A small axle is needed for the input-stage planets of a gearbox: three a joint, 4,500 a year. Each planet runs on a ball bearing, 4 × 10 × 3 mm, beside a steel carrier. Measure from the bearing's rear face, forward positive.

- Bearing: 0 to 3 mm. Its inner ring is 5.8 mm across at the face, and the outer ring starts at 6.1. The ring must slide on, and be held against the carrier.
- Carrier: a boss 5.4 mm across, from 3 to 3.5 mm, meets the inner ring. A 3.97 mm reamed hole runs through boss and carrier from 3 to 5.5 mm, with a 0.3 mm chamfer at its mouth on the boss. Another part turns 0.4 mm beyond, so nothing may stand out.
- Behind the bearing: a recess of 8.6 mm in the planet, and a fixed wall at −1.1.

The load is 159 N across the axle, at the middle of the bearing.

A headed pin both carries the bearing and clamps it, so no circlip is needed in the 1.1 mm behind it.

The head is 5.5 mm across and 0.5 mm thick. It bears on the inner ring's face, stays clear of the outer ring, and leaves 0.6 mm to the wall.

The shank is ground to 3.995 mm. That slides through the 4 mm bearing, yet is 0.025 mm over the carrier's hole and holds there by its press. It is 5.4 mm long and ends 0.1 mm below the carrier's face. A 0.3 mm chamfer starts the press.

The carrier's hole grips from 3.3 mm, past its chamfer, so the load acts 1.8 mm away: 159 × 1.8 / 6.26 = 46 MPa of bending, which is low for heat-treated 42CrMo4. The pin is turned and ground from that bar, with no hardening after, because the bearing's ring doesn't turn on it.

The model, in FreeCAD:

```python
"""Carrier pin."""

import FreeCAD as App
import Part
from FreeCAD import Vector

SEAM = 0.15  # chamfer on the head's edge
LEAD_IN = 0.3  # chamfer on the shank's end
HEAD_D, HEAD_T = 5.5, 0.5  # the head's diameter and thickness
CARRIER_PIN_D, CARRIER_PIN_L = 3.995, 5.4  # g5: it slides in the bearing, and its head clamps the inner ring on the boss


head = Part.makeCylinder(HEAD_D / 2, HEAD_T, Vector(0, 0, -HEAD_T))
head = head.makeChamfer(SEAM, [e for e in head.Edges if abs(e.CenterOfMass.z + HEAD_T) < 1e-4])

shank = Part.makeCylinder(CARRIER_PIN_D / 2, CARRIER_PIN_L)
shank = shank.makeChamfer(LEAD_IN, [e for e in shank.Edges if abs(e.CenterOfMass.z - CARRIER_PIN_L) < 1e-4])

pin = head.fuse(shank).removeSplitter()

result = pin
Part.show(result)
```
